This open chassis of a 5.5 kg robotic mower is closed by a sealed lid at z 124 and hosed down; 20,000 a year. In mm, with x forward, y across and z up from the lawn, it takes two wheel drives, 36 across with 39.8 spigots, at x 91, z 92, seated at y ±106 with screws (±25, ±16) round the axle; a cutter boot in a well of 47 radius at x -22, clamped at z 92 by a ring on seats at z 93.6, 57 radius; a link bracket at z 88 on (-136.7, ±30) and (-113.7, 0); caster bushes, 10 across, at x -174, z 70 and 95, under a rubber cap; a 70 x 107 x 21 pack from below at x 157, with a cover screwed on at (109.5 and 204.2, ±38); boards at z 112 (125 and 189, ±45) and z 114 (-174, ±24); a charging port at x 224, z 88, screws y ±33. Grommets seal the pack's lead in a 15 mm hole at (171, 60) and the port's in an 8 mm hole at z 103. Six 8 mm spigots at x -105, -38 and 155, y ±98.5, with 12 mm washers screwed under them, lift the mower by the cover, whose handle at x -223 takes 80 N upward.

So many units must line up in one dry space that a single moulding suits best. PP-GF30 is stiff and unharmed by water. Walls are 3 mm.

The floor lies at z 70 and steps down to 64 under the drives, which leaves 7 mm between them and the inside. The battery bay is a pocket 26 mm deep, whose roof has one hole, for the pack's lead, so the pack is changed without opening the dry space. The boot's well rises from the floor in the same way.

A flange runs 13 mm out from the rim. The lid's 14 screws stand in it, outside the wall, so no screw hole leads inside. The six spigots slide in 8.8 mm holes there, 0.4 mm free all round. They do not share a lift evenly: the handle lies behind all six, so its 80 N tips the cover about the front pair, 378 mm away, and hangs on the rear pair, 260 mm from the front one. That makes 80 x 378 / 260 = 116 N, or 58 N on each. The washers pull 10.5 mm out from the wall, so a strip of flange 15 mm wide and 3 mm thick sees 58 x 10.5 / 22.5 = 27 MPa, against some 70 MPa that a coupled PP-GF30 bears.

The motor sockets, the port's bosses and the hole for its lead point sideways and need slides in the mould. Everything else draws straight.

CAD program (CadQuery, mm):

```python
"""Tub."""

import math
import cadquery as cq

SIDES = (1, -1)
WALL = 3
LEAN = math.tan(math.radians(1))  # draft of walls
TAPER = math.tan(math.radians(0.65))  # draft of bosses, ribs and bores
BOSS = 8.5
PILOT = 3.1
DEPTH = 15
SMALL_BOSS = 6.5
SMALL_PILOT = 2.3
AXLE_X, AXLE_Z = 91, 92
DISC_X = -22
CASTER_X = -174
SHELL_POSTS = [(x, side * 98.5) for x in (-105, -38, 155) for side in SIDES]
SPIGOT_HOLE = 8.8
EAR_D = 15
STEPS = 7
STEP_RISE = 5
TUB, TUB_R = (-196, 210, 88), (50, 30)  # from x, to x, half width at the rim; corner radii
RIM_Z = 124
FLOOR_Z = 70
SUMP_Z = 64
SUMP_X = 69
FLANGE = 13
SEAL_Z = RIM_Z + 0.8
LID_BOSSES = [(x, side * y) for x, y in ((-204, 25), (-135, 96), (-66, 96), (35, 96), (133, 96), (178, 96), (218, 54)) for side in SIDES]
SOCKET_Y, SOCKET_D, SOCKET_BOSSES = 106, 40.2, [(u * 25, v * 16) for u in SIDES for v in SIDES]
GEARBOX_D = 36
WELL_R = 47
WELL_Z = 92
RING_Z = 93.6
RING_BOSS_R = 57
LOCATOR = (6, 1.2)  # diameter and height of the cone on a boss that centres the piece screwed to it
BAY, BAY_Z, BAY_HOLE = (120, 194, 70), 90, (171, 60)
BAY_HOLE_D, PORT_HOLE_D = 15, 8  # each passes its lead's plug
BAY_BOSSES, BAY_PILOT = [(x, side * 38) for x in (109.5, 204.2) for side in SIDES], 13
PACK = ((BAY[0] + BAY[1]) / 2, 0, SUMP_Z + 3)
PACK_HALF, PACK_HALF_X, PACK_RIBS = 53.5, 35.2, (29, 38)  # ribs at that x and y hold its ends and sides, with room for a finger between them
TOWER_Z = 95
PORT_Z = 88
PORT_BOSS_X = 224
PORT_SCREW_Y = 33
PORT_HOLE_Z = 103
CLIPS_X = (-100, 20)
HALF_TRAVEL = STEP_RISE * (STEPS - 1) / 2
LINK_L = 90
PLATFORM_X = -48
LINK_ANGLE = math.degrees(math.asin(HALF_TRAVEL / LINK_L))
LINK_X = PLATFORM_X - LINK_L * math.cos(math.radians(LINK_ANGLE))
BRACKET_Z, BRACKET_BOSSES = 88, [(LINK_X, 30), (LINK_X, -30), (LINK_X + 23, 0)]
MAIN = dict(z=112, holes=[(x, side * 45) for x in (125, 189) for side in SIDES])
CASTER_BOARD = dict(z=114, holes=[(CASTER_X, side * 24) for side in SIDES])


def outline(size, r, z, more=0.0):
    """A rectangle (from x, to x, half width) with a corner radius for each end, grown by more."""
    x0, x1, half = size[0] - more, size[1] + more, size[2] + more
    corners = [cq.Vector(x, y, z) for x, y in ((x0, -half), (x1, -half), (x1, half), (x0, half))]
    face = cq.Face.makeFromWires(cq.Wire.makePolygon(corners, close=True))
    for x, radius in zip((x0, x1), r):
        if radius:
            face = face.fillet2D(radius + more, [v for v in face.Vertices() if abs(v.X - x) < 1e-6])
    return face.outerWire()


def tray(size, r, z0, z1, more=0.0, slope=LEAN):
    """A rounded block whose outline is given at z0 and draws in toward z1."""
    return cq.Solid.makeLoft([outline(size, r, z0, more), outline(size, r, z1, more - slope * abs(z1 - z0))], True)


def post(root, tip, d, slope=TAPER):
    """A round boss or bore along z, d across at its tip and wider toward its root."""
    height = abs(tip - root)
    start, direction = cq.Vector(0, 0, root), cq.Vector(0, 0, 1 if tip > root else -1)
    if slope:
        return cq.Solid.makeCone(d / 2 + slope * height, d / 2, height, start, direction)
    return cq.Solid.makeCylinder(d / 2, height, start, direction)


def hole(z0, z1, d):
    return post(z0, z1, d, 0)


def pilot(mouth, end, d=PILOT):
    """The cored hole of a thread-forming screw, d across where the screw grips."""
    slope = math.tan(math.radians(0.55))
    return post(mouth, end, d - 2 * slope * (abs(end - mouth) - 6), slope)


def locator(z):
    return post(z, z + LOCATOR[1], LOCATOR[0], 0.25)


def at(points, shape):
    """Copies of the shape at those points in plan."""
    return cq.Compound.makeCompound([shape.moved(cq.Location(cq.Vector(x, y, 0))) for x, y in points])


def ribs(lines, root, tip, t=1.6):
    """Drafted ribs, each from a to b in plan, t thick at the tip."""
    solids = []
    for a, b in lines:
        angle = math.degrees(math.atan2(b[1] - a[1], b[0] - a[0]))
        place = cq.Location(cq.Vector(a[0], a[1], 0), cq.Vector(0, 0, 1), angle)
        solids.append(tray((0, math.dist(a, b), t / 2), (0, 0), root, tip, TAPER * abs(tip - root), TAPER).moved(place))
    return cq.Compound.makeCompound(solids)


def around(r, count, start=0.0, x=0.0):
    return [(x + r * math.cos(a), r * math.sin(a)) for a in (math.radians(start + 360 * k / count) for k in range(count))]


def tub_body(d):
    """The tub, d inside its outer surface."""
    step = (
        cq.Workplane("XZ")
        .polyline([(-250, 50), (-250, FLOOR_Z + d), (SUMP_X + d - 1, FLOOR_Z + d), (SUMP_X + d + 2, 50)])
        .close()
        .extrude(120, both=True)
    )
    return (
        cq.Workplane(obj=tray(TUB, TUB_R, RIM_Z + 10, SUMP_Z + d, 10 * LEAN - d))
        .cut(step)
        .cut(tray(BAY, (5, 5), BAY_Z + d, 50, d, -LEAN))
        .cut(at([(DISC_X, 0)], post(50, WELL_Z + 0.5 * bool(d), 2 * (WELL_R + d))))
    )


def at_axle(side):
    """The place of a socket on the drive axle, with z pointing outward."""
    return cq.Location(cq.Vector(AXLE_X, side * SOCKET_Y, AXLE_Z), cq.Vector(1, 0, 0), -90 * side)


def at_port(x, y=0.0, z=PORT_Z):
    """A place at the charging port, with z pointing forward and x down."""
    return cq.Location(cq.Vector(x, y, z), cq.Vector(0, 1, 0), 90)


floor, sump, reach = FLOOR_Z + 1, SUMP_Z + 1, SOCKET_Y - TUB[2] + 2
socket = (
    cq.Workplane(obj=post(-reach, 0, SOCKET_D + 8))
    .union(at(SOCKET_BOSSES, post(-reach, 0, BOSS)))
    .union(ribs([((x * 0.75, y * 0.75), (x, y)) for x, y in SOCKET_BOSSES], -reach, -2))
)
bores = (
    cq.Workplane(obj=post(1, -reach - 4, SOCKET_D - 0.5))
    .union(hole(-1.55, 1, SOCKET_D + 5))
    .union(at(SOCKET_BOSSES, pilot(0, 3 - reach)))
)

# outside
flange = cq.Solid.makeLoft(
    [outline(TUB, TUB_R, z, more) for more, z in ((-1, RIM_Z - 3.5), (FLANGE, RIM_Z - 3), (FLANGE, RIM_Z))], True
)
tub = (
    tub_body(0)
    .cut(cq.Workplane(origin=(0, 0, SEAL_Z)).rect(600, 400).extrude(50))
    .union(flange)
    .union(at(SHELL_POSTS, post(RIM_Z, RIM_Z - WALL, EAR_D)))
    .union(at(LID_BOSSES, post(RIM_Z - 1, RIM_Z - DEPTH - 2, BOSS)))
)
for side in SIDES:
    tub = tub.union(socket.val().moved(at_axle(side)))
    tub = tub.union(post(TUB[1] - 2 - PORT_BOSS_X, 0, BOSS).moved(at_port(PORT_BOSS_X, side * PORT_SCREW_Y)))
tub = tub.cut(tub_body(WALL))

# ribs of the battery bay
pack_ribs = [
    ((PACK[0] + u * x, v * y), (PACK[0] + u * x1, v * y1))
    for (x, y), (x1, y1) in (
        ((PACK_RIBS[0], PACK_HALF + 0.5), (PACK_RIBS[0], BAY[2] + 1)),
        ((PACK_HALF_X + 0.5, PACK_RIBS[1]), (BAY[1] - PACK[0] + 1, PACK_RIBS[1])),
    )
    for u in SIDES
    for v in SIDES
]
tub = tub.union(ribs(pack_ribs, BAY_Z + 1, PACK[2], 2)).cut(at([(DISC_X, 0)], hole(WELL_Z, WELL_Z + 2, 2 * WELL_R + 10)))

# bosses and ribs inside
ring_bosses = around(RING_BOSS_R, 4, 45, DISC_X)
cradles = cq.Workplane(
    obj=ribs([((AXLE_X - 16, side * 40), (AXLE_X + 16, side * 40)) for side in SIDES], sump, AXLE_Z - 10, 2)
).cut(cq.Workplane("XZ", origin=(AXLE_X, 0, AXLE_Z)).circle((GEARBOX_D + 0.6) / 2).extrude(60, both=True))
# slotted ribs that hold the caster board's cable
clips = cq.Workplane(
    obj=ribs([((x + 12, 2.5 - TUB[2]), (x + 12, 16 - TUB[2])) for x in CLIPS_X], floor, RIM_Z - 3)
).cut(at([(x, 9 - TUB[2]) for x in CLIPS_X], tray((0, 24, 1.7), (0, 0), RIM_Z - 10, RIM_Z, slope=-LEAN)))
tub = (
    tub.union(at(ring_bosses, post(floor, RING_Z, BOSS)))
    .union(at(ring_bosses, locator(RING_Z)))
    .union(ribs([((x, y), (DISC_X + (x - DISC_X) * 0.87, y * 0.87)) for x, y in ring_bosses], floor, WELL_Z - 2))
    .union(at(BRACKET_BOSSES, post(floor, BRACKET_Z, BOSS)))
    .union(at(BRACKET_BOSSES, locator(BRACKET_Z)))
    .union(at(BAY_BOSSES, post(sump, SUMP_Z + BAY_PILOT + 2.5, BOSS)))
    .union(at(MAIN["holes"], post(BAY_Z + 1, MAIN["z"], SMALL_BOSS)))
    .union(at(CASTER_BOARD["holes"], post(floor, CASTER_BOARD["z"] - 11, 9)))
    .union(at(CASTER_BOARD["holes"], post(CASTER_BOARD["z"] - 12, CASTER_BOARD["z"], SMALL_BOSS)))
    .union(at([(CASTER_X, 0)], post(floor, TOWER_Z, 15.5)))
    .union(ribs([((CASTER_X + x * 0.4, y * 0.4), (CASTER_X + x, y)) for x, y in around(17, 4, 45)], floor, TOWER_Z - 10))
    .union(ribs([((x, 2.5 - TUB[2]), (x, TUB[2] - 2.5)) for x in (-128, -102, 44)], floor, FLOOR_Z + 12))  # floor ribs
    .union(cradles)
    .union(clips)
)

# holes
for side in SIDES:
    tub = tub.cut(bores.val().moved(at_axle(side)))
    tub = tub.cut(pilot(0, -DEPTH).moved(at_port(PORT_BOSS_X, side * PORT_SCREW_Y)))
tub = (
    tub.cut(hole(-6, 2, PORT_HOLE_D).moved(at_port(TUB[1], 0, PORT_HOLE_Z)))
    .cut(at([BAY_HOLE], hole(BAY_Z - 1, BAY_Z + 4, BAY_HOLE_D)))
    .cut(at(LID_BOSSES, pilot(RIM_Z, RIM_Z - DEPTH)))
    .cut(at(SHELL_POSTS, hole(RIM_Z - 5, RIM_Z, SPIGOT_HOLE)))
    .cut(at(SHELL_POSTS, hole(RIM_Z - 6, RIM_Z - WALL, EAR_D - 1.6)))
    .cut(at(ring_bosses, pilot(RING_Z + LOCATOR[1], FLOOR_Z + WALL)))
    .cut(at(BRACKET_BOSSES, pilot(BRACKET_Z + LOCATOR[1], FLOOR_Z + WALL)))
    .cut(at(BAY_BOSSES, pilot(SUMP_Z, SUMP_Z + BAY_PILOT)))
    .cut(at(MAIN["holes"], pilot(MAIN["z"], BAY_Z + WALL, SMALL_PILOT)))
    .cut(at(CASTER_BOARD["holes"], pilot(CASTER_BOARD["z"], CASTER_BOARD["z"] - 11, SMALL_PILOT)))
    .cut(at(CASTER_BOARD["holes"], post(FLOOR_Z - 1, CASTER_BOARD["z"] - 13.5, 4.5)))
    .cut(at([(CASTER_X, 0)], hole(FLOOR_Z, FLOOR_Z + 8, 10)))
    .cut(at([(CASTER_X, 0)], hole(TOWER_Z - 8, TOWER_Z, 10)))
    .cut(at([(CASTER_X, 0)], post(FLOOR_Z, TOWER_Z, 8.8)))
)

result = tub
```
